Each glove of an antistatic glove box hangs on a plastic collar that passes through the front pane. Design the part that clamps the collar from inside.

From the pane's inner face: the collar's neck stands out 11 mm and is threaded M190 x 2, with a 1.5 mm lead at its tip. The pane is 3 mm polycarbonate with a 190.5 mm hole. On its far side, a sponge gasket of 212 mm outside diameter must be squeezed evenly from 3 to 2 mm. The frame leaves a circle of 230 mm free round the neck.

The part is tightened by hand tool from inside the box, and comes off again if a pane is changed. Gloves drag over it all day, and it must not hold charge. It meets dry nitrogen or argon, and wiping with mild detergent. We use 600 a year.

This is a plain ring nut in dissipative polypropylene, turned from tube. A mould would need an unscrewing core of 190 mm, which 600 pieces a year would hardly repay.

The outside is 212 mm, the same as the gasket, so the nut presses on the pane directly opposite the sponge and does not bend the sheet. It stays 9 mm clear of the frame all round. The ring is 10 mm high, so the 11 mm neck passes right through it and at least four turns of the 2 mm thread engage.

A hexagon this large would need a huge spanner and would not fit the free circle. Instead there are two 4 mm holes, 201 mm apart and 5 mm deep, for a pin spanner. They lie in the middle of the 11 mm wide ring, with 3.5 mm of plastic on each side. The outer edges are chamfered by 1 mm, so that they do not cut the gloves.

The model, in OpenSCAD:

```openscad
// Collar nut. z = 0 is the face toward the inside of the box, with the spanner holes; the face at z = NUT_H bears on the pane.

$fn = 360;

COLLAR_D = 212;
COLLAR_THREAD = 190;
NUT_H = 10;
SPANNER_D = 4;
CHAMFER = 1;
eps = 0.01;

module ring(outside, bore, height, chamfer) {
    rotate_extrude()
        polygon([
            [bore / 2, 0],
            [outside / 2 - chamfer, 0],
            [outside / 2, chamfer],
            [outside / 2, height - chamfer],
            [outside / 2 - chamfer, height],
            [bore / 2, height]
        ]);
}

difference() {
    ring(COLLAR_D, COLLAR_THREAD, NUT_H, CHAMFER);
    for (a = [0, 180])  // for a pin spanner
        rotate([0, 0, a])
            translate([(COLLAR_D + COLLAR_THREAD) / 4, 0, -eps])
                cylinder(h = NUT_H / 2 + eps, d = SPANNER_D, $fn = 96);
}
```
